- Slows the heat that leaves a warm incubator chamber through its hollow door, above and below the window.
- The door's inner sheet is the warm side, at up to 65 °C with the room at 20 °C. The pad lies against its hidden face.
- Two strips of that sheet need covering, each 596 mm wide between upright ribs. The lower one is 91 mm high, the upper one 96 mm. The hollow is 40 mm deep.
- In the lower strip, 7 mm rivet heads stand 2.4 mm up from the bottom edge, centred 12 mm from the warm sheet.
- Heat transfer through the covered area: 3.5 W/m²K at most.
- No load but its own weight; the door swings through 90 degrees.
- 1,600 a year, two per machine, one outline for both strips.

The pad has to hold heat transfer to 3.5 W/m²K and fit two strips of slightly different height.

**Thickness.** Foam at about 0.04 W/mK and 12 mm thick gives 0.04 / 0.012 = 3.3 W/m²K. At 45 K one pad then passes 0.59 x 0.08 x 3.3 x 45 = 7.0 W. The rest of the 40 mm hollow stays free.

**Outline.** It is a plain rectangle of 590 x 80 mm, cut from sheet with a steel-rule die. The length leaves 3 mm at each rib. The height suits the lower, tighter strip: set 6 mm above its bottom edge, the pad clears the rivet heads by 3.6 mm and still ends 5 mm short of the window frame. With no holes and no handed edges, the same pad goes above and below the window.

The part in build123d (millimetres):

```python
"""Door insulation."""

from build123d import *

DEPTH = 700
MID_Y = DEPTH / 2
FOAM = 12
WINDOW_X = 295
HOUSING_D = 50
X, Y, Z = Vector(1, 0, 0), Vector(0, 1, 0), Vector(0, 0, 1)
CUT = Mode.SUBTRACT


def raise_sketch(sketch, axis, span, mode):
    plane = Plane.YZ if axis == X else Plane.XZ if axis == Y else Plane.XY
    extrude(Pos(axis * span[0]) * (plane * sketch), span[1] - span[0], dir=axis, mode=mode)


def pads(axis, places, size, span, radius=0, mode=Mode.ADD):
    with BuildSketch() as drawn, Locations(*places):
        RectangleRounded(*size, radius) if radius else Rectangle(*size)
    raise_sketch(drawn.sketch, axis, span, mode)


def rounds(axis, places, d, span, mode=Mode.ADD):
    with BuildSketch() as drawn, Locations(*places):
        Circle(d / 2)
    raise_sketch(drawn.sketch, axis, span, mode)


def holes(axis, places, d, span):
    rounds(axis, places, d, span, CUT)


def block(x, y, z, mode=Mode.ADD):
    pads(Z, [(sum(x) / 2, sum(y) / 2)], (abs(x[1] - x[0]), abs(y[1] - y[0])), z, mode=mode)


def about(middle, size):
    return middle - size / 2, middle + size / 2


x = about(0, 2 * WINDOW_X)
length = 80
cranks = ()

with BuildPart() as p:
    block(x, about(0, length), about(0, FOAM))
    for u, v in cranks:
        holes(Z, [(u, v - MID_Y)], HOUSING_D + 10, about(0, FOAM))

result = p.part
```
